- Cover plate on top of a robot's arm, round its air and signal connections.
- Datum: the elbow's axis; x toward the tool, in mm.
- It lies on a flat steel bracket with its own holes in line. The hood's top is 2.5 mm above the bracket.
- The hood's opening has sides at y = ±42.2 and a front at x = 115.2. Slanting corners join (84.3, ±42.2) and (115.2, ±24.7), rounded by about 40 and 20 mm. The bracket slopes away behind x = 26.
- Through it pass five M5 air fittings at (98, 5), (81, 5), (64, 5), (96, 22), (63, -14); an M16 socket at (60, 27); and an M10 button at (62, -32). All have shoulders above and are tightened from above or below.
- The hood lifts off past it.
- 200 a year.

The panel only has to fill the opening neatly and sit under the fittings' shoulders. These clamp it to the bracket, so it needs no screws of its own.

Black ABS sheet of 2 mm ends half a millimetre below the hood's top. It is flat, so a router cuts outline and holes in one go, and no mould is needed. It should not be cut by laser: ABS melts at the edges and gives off hydrogen cyanide.

The outline repeats the opening's shape with about 1.7 mm of gap, so the hood lifts off without catching. It runs from x = 40.5 to 113.5 and is 81 mm wide, which keeps its rear edge on the bracket's level part.

Holes are 5.5 mm for the M5 fittings, 16.3 mm for the socket and 10.3 mm for the button. The small play lets the fittings pass both sheets even if the holes are not quite in line.

The model, in CadQuery:

```python
"""Tool panel."""

import cadquery as cq

CLEAR = {3: 3.4, 4: 4.5, 5: 5.5, 6: 6.6, 8: 9}  # ISO 273 clearance holes


def mirrored(half):
    """Corners on one side of the x axis, followed by their mirror images."""
    return half + [(p[0], -p[1], *p[2:]) for p in reversed(half)]


RIDGE_X = 26
WINDOW = [(114, 24, 20), (84, 41, 40)]
AIR_PORTS, TOOL_SOCKET_AT, BUTTON_AT = [(98, 5), (81, 5), (64, 5), (96, 22), (63, -14)], (60, 27), (62, -32)
PANEL_CUTS = [(AIR_PORTS, CLEAR[5]), ([TOOL_SOCKET_AT], 16.3), ([BUTTON_AT], 10.3)]
PANEL_T = 2
GAP = 0.5  # between the panel and the edge of its window


def make_tool_panel():
    corners = mirrored([*WINDOW, (RIDGE_X + 14, WINDOW[1][1], 2)])
    panel = (
        cq.Workplane("XY")
        .polyline([(x, y) for x, y, r in corners])
        .close()
        .offset2D(-GAP, "intersection")
        .extrude(PANEL_T)
    )
    for x, y, r in corners:
        corner = cq.selectors.NearestToPointSelector((x, y, PANEL_T / 2))
        panel = panel.edges(corner).fillet(r - GAP)
    for spots, d in PANEL_CUTS:
        panel = panel.faces(">Z").workplane(origin=(0, 0, PANEL_T)).pushPoints(spots).hole(d)
    return panel


result = make_tool_panel()
```
